- A coloured plate that fills the round bezel on each side of a sports machine's housing.
- Bezel recess, measured from its rim: 2 mm deep, 40.4 mm across at the rim and 40.3 mm at the flat, closed floor.
- Hands and balls brush over it. Nothing may catch on its edge, and it must not be possible to pry it out with a fingernail.
- No load; indoor use, wiped with a damp cloth.
- 3,000 a year, and the colour may change between batches.

This is a flat disc whose colour may change, so a mould is not worth having. I cut it by laser from 1.5 mm coloured acrylic sheet. A new colour then needs only another sheet, and the cut edge comes out smooth.

At 40 mm it has 0.1 mm of play all round at the recess's floor, so it drops in without being filed. The thickness leaves it 0.5 mm below the bezel's rim, where neither a ball nor a fingernail gets hold of its edge. The closed floor behind it gives a full face for glue, so the disc needs no holes or pegs.

CAD program (FreeCAD, mm):

```python
"""Badge."""

import FreeCAD as App
import Part
from FreeCAD import Vector

BADGE_D = 40
BADGE_T = 1.5

badge = Part.makeCylinder(BADGE_D / 2, BADGE_T, Vector(0, 0, 0))

result = badge
Part.show(result)
```
